Your part hangs a small brushless motor, shaft down, from the end of a drone's arm. Datum: the rotor's axis and the top face, on which a cage's 26 mm hub lies; mm.

The motor's base is 19.8 across, with M2 threads at radius 8 (45 and 225 degrees from the outward direction) and radius 6 (135 and 315 degrees). Between them, at 0, 90, 180 and 270 degrees, four scallops of radius 4, centred 9.6 from the axis, open its edge. Its 23 mm rotor turns between 5.6 and 16.5 below the top face. The upper bearing's flange, 6.2 across, stands 0.6 above the base, and the 2 mm shaft ends 1 above the top face. Metal sleeves, 3 across and 2.5 long (+0/-0.05) under a 4.2 mm head, line the screw holes of the hub (1.2 ± 0.04 thick) and of your part, and must nip the two: by 0.1 at nominal sizes, and still with both at their thinnest. The hub repeats the holes of your part's roof: screws, vents and the one in the middle.

The arm ends 13.8 from the axis, its seam 6 below the top face. There it is 14.4 wide, 4.8 high above the seam and 6.4 deep below it; 30 further in, 16.6, 7.6 and 7.3. A 2 mm screw goes up into it 29.8 from the axis. The motor's plug, 9 x 1.8, must pass into the arm.

Loads: 1.8 N lift, 21 mN m, and 29 N sideways in a collision. The motor needs cooling air. 8,000 a year.

The pod joins three things: motor, cage and arm. It is PA6-GF30, moulded in one piece, so that a collision load passes from the cage's hub to the arm without another joint.

The roof is 1.4 mm thick. With the hub's 1.2 mm that makes 2.6 mm, and the 2.5 mm sleeves give the 0.1 mm nip. The roof must keep to 1.4 ± 0.04 mm: with the hub at its thinnest too, 0.02 mm of nip is left. The mould is set to this thickness at the first article. Four 3.4 mm vents let air through the motor, and a 6.4 mm hole clears the bearing's flange. A round skirt surrounds most of the rotor with about 0.6 mm to spare; its bore is drafted and opens downward.

The arm's tip enters a socket 8 mm deep with walls of about 1 mm. Below it the socket runs out into a long tongue under the arm, which takes the screw. The screw then sits 8 mm behind the socket's mouth, and the pod can't rock. The play lies at the top and sides, so the screw draws the tongue flat against the arm. A window of 10.4 x 3.4 mm passes the plug. One slide in the mould forms socket and window.

CAD program (CadQuery, mm):

```python
"""Motor pod. About the rotor's axis, the arm coming from -x, the top face at z = 57."""

import math
import cadquery as cq

ROTOR_XY = 96
ROTOR_REACH = ROTOR_XY * math.sqrt(2)
DRAFT = 1
CLEAR_D = 2.3
BOSS_D = 4.4
FIRST_SPOKE = 22.5
POD_TOP = 57
ARM_Z = 51
ARM_ROWS = [(32, 8.8, 9, 7.8), (62, 8.7, 8.8, 7.7), (92, 8.3, 7.6, 7.3), (122, 7.2, 4.8, 6.4)]
ARM_TIP, OVAL_WEIGHT = ARM_ROWS[-1][0], 0.9
TIP_SCREW = 106
ARM_BOSS_Z = 47
POD_BOTTOM, POD_ROOF, POD_IN_R, POD_R, POD_RIB_R, POD_RIB_W, POD_BAND = 43, 1.4, 12.1, 13.4, 14.2, 3, 2
SOCKET_L, SOCKET_WALL, SOCKET_PLAY, TONGUE_L, POD_SEAT_Z = 8, 1.1, 0.12, 32, 42.6
SOCKET_LIFT = 0.1  # the play lies at the top and the sides: the screw draws the tongue flat on the arm
WIRE_WINDOW, WIRE_Z = (10.4, 3.4), 53.4  # the motor's plug passes it
MOTOR_HOLES = [(r * math.cos(math.radians(a)), r * math.sin(math.radians(a))) for r, a in ((8, 45), (6, 135), (8, 225), (6, 315))]  # 16 x 12 motor pattern
CLIP_HOLE_D, POD_VENT_D, POD_VENT_R = 6.4, 3.4, 8.8
LIMITER_D = 3
LIMITER_PLAY = 0.1
BASE_TOP = POD_TOP - POD_ROOF


def half_oval(x, half, high, z):
    """A full half oval across x, standing on height z; it hangs from there if high is negative."""
    lean = abs(high) * math.tan(math.radians(1.5 * DRAFT))
    pull = 4 * OVAL_WEIGHT / (3 * (1 + OVAL_WEIGHT))
    right = [(half, z), (half - pull * lean, z + pull * high), (pull * (half - lean), z + high), (0, z + high)]
    left = [(-y, h) for y, h in reversed(right)]
    quarters = [cq.Edge.makeBezier([cq.Vector(x, y, h) for y, h in points]) for points in (right, left)]
    base = cq.Edge.makeLine(cq.Vector(x, -half, z), cq.Vector(x, half, z))
    return cq.Wire.assembleEdges([*quarters, base])


def slab(x0, x1):
    return cq.Workplane(origin=(x0, -100, -50)).box(x1 - x0, 200, 200, centered=False)


def post(d, z0, z1, draft=DRAFT, x=0):
    """A round boss or core pin that is d across at its free end z1 and widens toward its root z0."""
    root = d / 2 + abs(z1 - z0) * math.tan(math.radians(draft))
    return cq.Workplane(obj=cq.Solid.makeCone(root, d / 2, abs(z1 - z0), cq.Vector(x, 0, z0), cq.Vector(0, 0, z1 - z0)))


def arm_body(grow):
    """The solid arm, grown all round."""
    upper = cq.Solid.makeLoft([half_oval(x, w + grow, up + grow, ARM_Z) for x, w, up, down in ARM_ROWS])
    lower = cq.Solid.makeLoft([half_oval(x, w + grow, -(down + grow), ARM_Z) for x, w, up, down in ARM_ROWS])
    return cq.Workplane(obj=upper).union(cq.Workplane(obj=lower))


def motor_face():
    """The holes in the roof over the motor, which the cage's hub repeats: screws, bearing flange and vents."""
    return (
        cq.Workplane(origin=(0, 0, BASE_TOP))
        .circle(CLIP_HOLE_D / 2)
        .pushPoints(MOTOR_HOLES)
        .circle((LIMITER_D + LIMITER_PLAY) / 2)
        .polarArray(POD_VENT_R, 0, 360, 4)
        .circle(POD_VENT_D / 2)
    )


floor = ARM_TIP - ROTOR_REACH
mouth = floor - SOCKET_L
outer = arm_body(SOCKET_WALL).translate((-ROTOR_REACH, 0, 0))

# The pod's socket runs out into its tongue on a slope
tongue = outer.intersect(
    cq.Workplane("XZ")
    .polyline([(floor - TONGUE_L, 0), (mouth, 0), (mouth, ARM_Z - 1), (floor - TONGUE_L, ARM_Z - 7)])
    .close()
    .extrude(100, both=True)
)

rib = (
    cq.Workplane(origin=(POD_RIB_R - 1, 0, POD_BOTTOM + 1))
    .rect(2 - 1, POD_RIB_W - 1)
    .workplane(offset=ARM_Z - POD_BOTTOM - 1)
    .rect(2, POD_RIB_W)
    .workplane(offset=POD_TOP - 1 - ARM_Z)
    .rect(2 - 0.7, POD_RIB_W - 0.7)
    .loft(ruled=True)
)

pod = (
    cq.Workplane("XZ")
    .polyline([
        (0, POD_BOTTOM), (POD_R - 0.3, POD_BOTTOM), (POD_R, ARM_Z - POD_BAND / 2), (POD_RIB_R - 0.3, ARM_Z - POD_BAND / 2 + 0.3), (POD_RIB_R - 0.2, ARM_Z),
        (POD_RIB_R - 0.3, ARM_Z + POD_BAND / 2 - 0.3), (POD_R, ARM_Z + POD_BAND / 2), (POD_R - 0.2, POD_TOP - 0.4), (POD_R - 0.6, POD_TOP), (0, POD_TOP),
    ])
    .close()
    .revolve(360, (0, 0, 0), (0, 1, 0))
)
for i in range(6):
    pod = pod.union(rib.rotate((0, 0, 0), (0, 0, 1), FIRST_SPOKE - 135 + 45 * i))

pod = pod.union(outer.intersect(slab(mouth, floor))).union(tongue)
pod = pod.union(cq.Workplane(obj=cq.Solid.extrudeLinear(outer.faces(">X").val(), cq.Vector(4, 0, 0))))

# Screw boss under the tongue
screw_x = TIP_SCREW - ROTOR_REACH
pod = pod.union(post(BOSS_D + 0.4, POD_SEAT_Z + 2, POD_SEAT_Z, x=screw_x))
pod = pod.cut(cq.Workplane(origin=(screw_x, 0, POD_SEAT_Z)).circle(CLEAR_D / 2).extrude(ARM_BOSS_Z - POD_SEAT_Z))

# Room for the arm and the motor
pod = pod.cut(arm_body(SOCKET_PLAY).translate((-ROTOR_REACH, 0, SOCKET_LIFT)))
pod = pod.cut(post(2 * POD_IN_R, POD_BOTTOM - 1, BASE_TOP, DRAFT * 0.6))

# Wire window and roof holes
pod = pod.cut(cq.Workplane("YZ", origin=(floor - 0.5, 0, WIRE_Z)).slot2D(*WIRE_WINDOW).extrude(4, taper=DRAFT))
pod = pod.cut(motor_face().extrude(POD_ROOF))

result = pod
```
